A fridge's sealed circuit is evacuated and filled through a short tube on the compressor, which must then be shut for good. The compressor's service socket has a 6.5 mm bore, 25 mm deep, and its mouth faces a steel side wall 92 mm away. The tube is reached through an opening in the fridge's back, 108 mm behind the socket's axis. The closed tube must hold R600a at 10 bar for the life of the fridge. 3,000 a year are needed.

A length of soft copper tube does this: it brazes into the socket, takes the charging coupling, and can be pinched flat cold while the refrigerant is inside. A permanent service valve would add seals that can leak.

The tube is 6.35 mm outside with a 0.6 mm wall, a standard size that fits the socket's bore. It is 50 mm long when finished. With 8 mm brazed into the socket, 42 mm stand out, and 50 mm remain to the side wall. It must be supplied 120 mm long, because the coupling holds the open end while the tube is pinched behind it. The spare 70 mm are bent toward the opening in the back on a 15 mm radius: the bend takes 24 mm and leaves 46 mm straight for the coupling. They are cut off once the pinch is sealed.

The last 12 mm are pressed flat to 1.2 mm, which is the two walls in contact, and spread to 9.6 mm. That gives a long closed path, and an ultrasonic weld across it is the final seal. The tip must not be brazed: R600a is flammable, and a flame on the charged circuit could light whatever leaks from the pinch. About 8 mm of taper leads from round to flat, so the copper isn't folded sharply.

The part in FreeCAD (millimetres):

```python
"""Charging stub, drawn as it is after charging: pinched shut, ultrasonically welded and cut off."""

import FreeCAD as App
import Part
from FreeCAD import Vector

PIPE_D = 6.35
PIPE_WALL = 0.6
STUB_FLAT = 12
STUB_L = 50

round_l = STUB_L - STUB_FLAT - 1.2 * PIPE_D
flat_y = 9.6 / 2 - PIPE_WALL  # centre of the rounded ends
flat_z = STUB_L - STUB_FLAT

tube = Part.makeCylinder(PIPE_D / 2, round_l).cut(
    Part.makeCylinder(PIPE_D / 2 - PIPE_WALL, round_l)
)

end = Part.Wire([Part.makeCircle(PIPE_D / 2, Vector(0, 0, round_l))])

p1 = Vector(PIPE_WALL, -flat_y, flat_z)
p2 = Vector(PIPE_WALL, flat_y, flat_z)
p3 = Vector(-PIPE_WALL, flat_y, flat_z)
p4 = Vector(-PIPE_WALL, -flat_y, flat_z)
flat = Part.Wire([
    Part.LineSegment(p1, p2).toShape(),
    Part.Arc(p2, Vector(0, flat_y + PIPE_WALL, flat_z), p3).toShape(),
    Part.LineSegment(p3, p4).toShape(),
    Part.Arc(p4, Vector(0, -flat_y - PIPE_WALL, flat_z), p1).toShape(),
])
pinch = Part.makeLoft([end, flat], True)

stub = tube.fuse(pinch).fuse(Part.Face(flat).extrude(Vector(0, 0, STUB_FLAT)))

result = stub
Part.show(result)
```
